- This gear turns the drive of a small walking toy through a right angle and slows it 3:1.
- Datum: its own axis, a fixed 2 mm steel pin lying across the toy, and the toy's middle plane.
- Input: a motor pinion, 10 teeth, module 0.5, 6.25 mm over the tips. Its axis is upright, lies in the middle plane and crosses the pin's line. Its teeth span 5.1 to 9.3 mm above the pin.
- Output: a 30-tooth wheel of module 0.5 on a parallel pin 10 mm away, between 4.4 and 6.3 mm left of the middle.
- Endways it runs between a spacer 4.75 mm right of the middle and a wall 6.5 mm left of it.
- On the right side a fixed post, 3.9 mm across, stands on the 10 mm centre.
- 2,500 rpm, up to 5 N mm, greased, in a closed case.

Right-angle drive and next pinion fit in one acetal moulding, so no joint has to carry torque between them. Acetal runs on the steel pin without a bush.

The 30 face teeth lie on the right of the motor pinion, so the mesh pushes the gear back onto its spacer. Straight teeth match the pinion's 1.57 mm pitch only at 7.5 mm radius. I keep them between 7.0 and 7.75 mm, where the pitch is at most 7% off. The rim ends at 7.8 mm and clears the fixed post by 0.25 mm.

A 6.3 mm hub carries the drive past the motor pinion to ten teeth of module 0.5, from 4 to 6.3 mm left of the middle. They cover the whole width of the next wheel. At 5 N mm they carry 5 / 2.5 = 2 N.

Both sets of teeth are open toward the left, so they draw from the mould along the axis. The 2.15 mm bore has no draft, so the gear doesn't rock on its pin.

The model, in build123d:

```python
"""Crown gear."""

import math
from build123d import *

def polar(radius, angle, centre=(0, 0)):
    return centre[0] + radius * math.cos(math.radians(angle)), centre[1] + radius * math.sin(math.radians(angle))


def outline(points, radius=0, z=0):
    """A closed polygon at height z, its corners rounded as far as its sides allow."""
    points = [Vector(x, y, z) for x, y in points]
    if not radius:
        return Wire.make_polygon(points)
    arcs = []
    for a, b, c in zip(points[-1:] + points[:-1], points, points[1:] + points[:1]):
        u, v = (a - b).normalized(), (c - b).normalized()
        reach = min(radius / math.tan(math.radians(u.get_angle(v) / 2)), 0.45 * (a - b).length, 0.45 * (c - b).length)
        arcs.append(Edge.make_tangent_arc(b + u * reach, -u, b + v * reach))
    return Wire([edge for arc, after in zip(arcs, arcs[1:] + arcs[:1]) for edge in (arc, Edge.make_line(arc @ 1, after @ 0))])


def prism(points, z0, z1, radius=0, on=Plane.XY):
    return Solid.extrude(on * Face(outline(points, radius, z0)), on.z_dir * (z1 - z0))


def peg(at, d, z0, z1, draft=0):
    """A round pin or hole along Z, d across at z0; a positive draft narrows it toward z1."""
    base, high = Plane((*at, z0), z_dir=(0, 0, z1 - z0)), abs(z1 - z0)
    return Solid.make_cone(d / 2, d / 2 - draft * high, high, base) if draft else Solid.make_cylinder(d / 2, high, base)


def half_section(profile):
    """The sketch that a round piece is revolved from: (radius, height) points, closed along the axis."""
    return Plane.XZ * Face(Wire.make_polygon([(0, profile[0][1]), *profile, (0, profile[-1][1])]))


MODULE, PINION_TEETH, WHEEL_TEETH, SHIFT, BACKLASH = 0.5, 10, 30, 0.25, 0.05
PINION_ADDENDUM, WHEEL_ADDENDUM, DEDENDUM = 1, 1.15, 1.35  # in modules: contact ratio 1.1 with all of the bearings' play, 0.25
GEAR_BORE = 2.15
CROWN_BACK, CROWN_ROOT, CROWN_TIP, CROWN_FACE = -4.6, -3.25, -2.2, (7, 7.8)
CROWN_TOOTH, CROWN_PINION, CROWN_HUB_D = (0.94, 0.24), (4, 6.3), 6.3


def teeth(count):
    """An involute gear's face, with a tooth on +X. Pinions are shifted out and wheels in."""
    shift, addendum = (SHIFT, PINION_ADDENDUM) if count == PINION_TEETH else (-SHIFT, WHEEL_ADDENDUM)
    angle, pitch = math.radians(20), MODULE * count / 2
    base, root, tip = pitch * math.cos(angle), pitch + MODULE * (shift - DEDENDUM), pitch + MODULE * (shift + addendum)
    involute = lambda a: math.tan(a) - a
    thickness = MODULE * (math.pi / 2 + 2 * shift * math.tan(angle)) - BACKLASH
    half = lambda r: math.degrees(thickness / 2 / pitch + involute(angle) - involute(math.acos(min(base / r, 1))))
    low, edges = max(base, root), []
    for k in range(count):
        at = lambda r, side, tooth=k: polar(r, tooth * 360 / count + side * half(r))
        rising, falling = [[at(r, side) for r in (low, (2 * low + tip) / 3, tip)] for side in (-1, 1)]
        gap = [falling[0], at(root, 1), at(root, -1, k + 1), at(low, -1, k + 1)] if low > root else [falling[0], at(low, -1, k + 1)]
        edges += [Edge.make_three_point_arc(*rising), Edge.make_line(rising[2], falling[2]), Edge.make_three_point_arc(*falling[::-1]),
                  *[Edge.make_line(a, b) for a, b in zip(gap, gap[1:])]]
    return Face(Wire(edges))


(inner, outer), (root, tip), (low, high) = CROWN_FACE, CROWN_TOOTH, CROWN_PINION
tooth = prism([(-root / 2, CROWN_ROOT), (root / 2, CROWN_ROOT), (tip / 2, CROWN_TIP), (-tip / 2, CROWN_TIP)], inner, outer - 0.05, on=Plane.YZ)
with BuildPart() as gear:
    revolve(half_section([(outer, CROWN_BACK), (outer, CROWN_ROOT), (CROWN_HUB_D / 2 + 0.15, CROWN_ROOT), (CROWN_HUB_D / 2, low)]))
    extrude(Pos(0, 0, low) * teeth(PINION_TEETH), high - low)
    with PolarLocations(0, WHEEL_TEETH):
        add(tooth)
    add(peg((0, 0), GEAR_BORE, high, CROWN_BACK), mode=Mode.SUBTRACT)

result = gear.part
```
